- Spring arm that carries a relay's moving contact and its 7 A.
- Datum: lower edge of the plastic block that is moulded round the leaf. The block encloses it from 0 to 5.3 mm up, and a wall close behind it reaches from 6.7 mm below the datum to 10.2 mm above. Below the datum the leaf bends free, but only to the front of that wall. It must not slip in the block.
- Contact axis 11.4 mm below the datum; the contact is a rivet whose shank swells to 1.4 mm when it is set.
- Force wanted: 0.1 to 0.15 N, at 0.25 mm of deflection on one side and 0.3 mm on the other. The first is at rest, where the front contact holds the leaf straight down from the block; the second is on the rear contact.
- A flexible lead, 0.34 mm² of bare strands, comes from the rear about 11.5 mm above the datum and is welded on.
- Room: 3.5 mm between insulating ribs; floor 14.4 mm below the datum, roof 14.4 mm above.
- 4,000,000 a year.

Beryllium copper is both spring and conductor, so the leaf needs no second current path. It is stamped from hardened strip, 0.2 mm thick and 2.5 mm wide.

Those sizes come from the force. Over 11.4 mm the rate is 3 × 128,000 × 0.00167 / 11.4³ = 0.43 N/mm, which gives 0.11 N at 0.25 mm and 0.13 N at 0.3 mm. Bending stress at the block's edge is 0.13 × 11.4 / 0.0167 = 89 MPa, low for this alloy. The width leaves 0.5 mm to each rib.

These forces need a set, so after moulding the leaf is bent 1.3° forward at the block's edge. A tool pushes it from behind, below the wall, far enough that 1.3° stays after springback. The free leaf then holds its contact 0.25 mm further forward; the program draws it at rest, where the front contact holds it straight. The set also keeps it off the wall, so that the full 11.4 mm bends. Left flat, it would only touch the front contact at rest, and would bend 0.25 + 0.3 = 0.55 mm at the rear one, which gives 0.24 N: too much.

Inside the block the edges draw in to a waist about 2.1 mm wide, so the moulding keys the leaf lengthwise.

Above the block it narrows to a 1.9 mm lug, bent 20° forward. The strands pass through a 0.9 mm eye in it, which holds them for welding. A 1.4 mm hole near the lower end takes the contact.

CAD program (build123d, mm):

```python
"""Leaf, drawn as it sits at rest. The datum, the block's lower edge, is at z = 25.3; the front is +x.

After moulding it is bent 1.3° forward at the datum; the front contact then holds it straight, as here.
"""

from build123d import *

CONTACT_Z = 13.9
STUD_D = 1.4
LEAF_W, LEAF_T, LEAF_Z = 2.5, 0.2, 12.1
LUG_Z, LUG_L, LUG_W, LUG_R, LUG_ANGLE = 35.6, 1.8, 1.9, 0.8, 20
LUG_EYE = 0.9  # the lead's strands go through it
STAKE_Z = 28.4


def mirrored(half):
    """The corners (u, v, radius) of a symmetric outline, from its right half."""
    return half + [(-u, v, r) for u, v, r in reversed(half)]


def profile(corners):
    """A face from corners (u, v, radius)."""
    with BuildSketch() as sketch:
        Polygon(*[corner[:2] for corner in corners], align=None)
        for u, v, radius in corners:
            if radius:
                fillet(sketch.vertices().sort_by_distance((u, v, 0))[0], radius)
    return sketch.sketch


LEAF_EDGE = [(LEAF_W / 2, LEAF_Z, 0.3), (LEAF_W / 2, STAKE_Z - 1, 0), (LEAF_W / 2 - 0.2, STAKE_Z, 0.3),
             (LEAF_W / 2, STAKE_Z + 1, 0), (LEAF_W / 2, LUG_Z - 1.6, 0), (LUG_W / 2, LUG_Z - 0.6, 0)]
LUG_FACE = Plane(Location((LEAF_T + LUG_R, 0, LUG_Z), (0, LUG_ANGLE, 0)) * Pos(-LEAF_T - LUG_R, 0, LUG_L / 2) * Plane.YZ.location)

with BuildPart() as leaf:
    with BuildSketch(Plane.YZ):
        add(profile(mirrored([*LEAF_EDGE, (LUG_W / 2, LUG_Z, 0)])))
        with Locations((0, CONTACT_Z)):
            Circle(STUD_D / 2, mode=Mode.SUBTRACT)
    extrude(amount=LEAF_T)
    revolve(leaf.faces().sort_by(Axis.Z)[-1], Axis((LEAF_T + LUG_R, 0, LUG_Z), (0, 1, 0)), LUG_ANGLE)
    extrude(leaf.faces().sort_by(Axis.Z)[-1], amount=LUG_L)  # lug for the lead
    with BuildSketch(LUG_FACE):
        Circle(LUG_EYE / 2)
    extrude(amount=LEAF_T, mode=Mode.SUBTRACT)

result = leaf.part
```
